- Seats a drone's rotor motor on its arm tube, and houses and cools the speed controller.
- Datum: where the rotor's vertical axis meets the axis of the 40 mm tube.
- Below, two caps 18 mm wide grip the tube, 29 mm to either side along it.
- Above, the motor's 96 mm base has four M5 threads on a 58 mm square, and a 63.9 mm pilot 2 mm deep. The same four screws hold the caps.
- Controller: 76 x 38 x 14 mm, giving off about 40 W. Its motor socket overhangs one side. Its 11 mm cable, fixed to it, leaves downward 26 mm off the tube's axis on the other.
- A 5 mm spring pin fits the tube 29 mm inboard. Two thin lamp wires enter the tube 12 mm outboard.
- Thrust 245 N, torque 11 N m, propeller wash from above.
- Sixteen a year.

Motor, controller and tube all meet here, so I stack them: saddles on the tube, a pocket above, and the motor's base as the pocket's roof. One set of four screws then clamps motor, mount and tube. It doesn't hold the controller, which is bonded to the pocket's floor with silicone. The two saddles stand 58 mm apart and take the 11 N m as a pair of 190 N forces.

The pocket is 20 mm deep. Above the 14 mm controller, 4 mm stays free under the motor's pilot, which centres in a 64 mm bore. Both sides are open, for air and for the overhanging socket. The cable can't be threaded through a hole because it is fixed to the controller, so an open notch lets it be laid in from the side.

Heat goes through the 4 mm floor and the walls into eight fins, 2 mm thick with 6 mm gaps. They reach 50 mm inboard of the mount's body, out from under the motor and into the wash, and offer about 17,000 mm2. Their temperature has to be tested.

I mill it from a 6061-T6 block in two set-ups, from above and below, and anodise it. Casting tools make no sense for sixteen a year.

The part in build123d (millimetres):

```python
"""Motor mount."""

import math
from build123d import *

ARM_D = 40
MOUNT_L, MOUNT_W, MOUNT_TOP, MOUNT_R, SPLIT = 90, 72, 46, 6, 1
DECK_Z = 22
FIN_L, FIN_T, FIN_GAP, FINS, FIN_ROOT = 50, 2, 6, 8, 8.5
POCKET = (84, 40, 8.5)
POCKET_Z = 26
PILOT_D = 64
MOTOR_SCREWS = 58  # four M5 on this square
CAP_W = 18
DOWEL, DOWEL_X, WIRE_X, WIRE_HOLE = (5, 10), -MOTOR_SCREWS / 2, 12, 5  # slotted spring pin ISO 8752 5 x 10
LEAD_Y, LEAD_NOTCH = 26, 11.5  # the arm cable is potted into its controller, and is laid in from the side
CLEARANCE = {3: 3.4, 4: 4.5, 5: 5.5, 6: 6.6, 8: 9}
SIGNS = (1, -1)


def on(side, point):
    """The point itself for side 1; for side -1 its mirror image, with Y reversed."""
    return Vector(point.X, side * point.Y, point.Z)


def grid(x, y):
    """The corners of a rectangle about the origin."""
    return [(a * x / 2, b * y / 2) for a, b in ((1, 1), (-1, 1), (-1, -1), (1, -1))]


FIN_W = FINS * FIN_T + (FINS - 1) * FIN_GAP
FIN_SLOTS = [(k - (FINS - 2) / 2) * (FIN_T + FIN_GAP) for k in range(FINS - 1)]


def mount_deck():
    """The mount from above: its body, blended into the block of fins."""
    corner = Vector(MOUNT_R - MOUNT_L / 2, MOUNT_W / 2 - MOUNT_R)
    rise = FIN_W / 2 + FIN_ROOT - corner.Y
    root = corner + Vector(-math.sqrt((MOUNT_R + FIN_ROOT) ** 2 - rise**2), rise)
    with BuildSketch() as outline:
        Polygon(*[on(side, point) for side in SIGNS for point in (corner, root)[::side]], align=None)
        with Locations(*[on(side, root) for side in SIGNS]):
            Circle(FIN_ROOT, mode=Mode.SUBTRACT)
        RectangleRounded(MOUNT_L, MOUNT_W, MOUNT_R)
        with Locations((-MOUNT_L / 2, 0)):
            Rectangle(2 * FIN_L, FIN_W)
    return outline.sketch


def controller_pocket():
    with BuildSketch() as pocket:
        RectangleRounded(*POCKET)
        RectangleRounded(POCKET[1], MOUNT_W + 3 * POCKET[2], POCKET[2])  # open at both sides, for air and the leads
        Circle(PILOT_D / 2)
    return pocket.sketch


with BuildPart() as mount:
    with BuildSketch(Plane.XY.offset(SPLIT)):
        with GridLocations(MOTOR_SCREWS, 0, 2, 1):
            Rectangle(CAP_W, MOUNT_W)
    extrude(amount=DECK_Z - SPLIT)
    Cylinder(ARM_D / 2, MOUNT_L, rotation=(0, 90, 0), mode=Mode.SUBTRACT)
    with BuildSketch(Plane.XY.offset(DECK_Z)):  # cooling fins in the propeller's wash
        add(mount_deck())
        with Locations(*[(-MOUNT_L / 2 - FIN_L, y) for y in FIN_SLOTS]):
            SlotOverall(2 * (FIN_L - FIN_GAP), FIN_GAP, mode=Mode.SUBTRACT)
    extrude(amount=MOUNT_TOP - DECK_Z)
    with BuildSketch(Plane.XY.offset(POCKET_Z)):
        add(controller_pocket())
    extrude(amount=MOUNT_TOP, mode=Mode.SUBTRACT)
    with Locations(*grid(MOTOR_SCREWS, MOTOR_SCREWS)):
        Hole(CLEARANCE[5] / 2)
    for x, d in ((DOWEL_X, DOWEL[0]), (WIRE_X, WIRE_HOLE)):
        with Locations((x, 0)):
            Hole(d / 2)
    with BuildSketch(Plane.XY.offset(DECK_Z)):
        with Locations((0, MOUNT_W / 2)):
            SlotCenterToCenter(MOUNT_W - 2 * LEAD_Y, LEAD_NOTCH, rotation=90)
    extrude(amount=MOUNT_TOP, mode=Mode.SUBTRACT)

result = mount.part
```
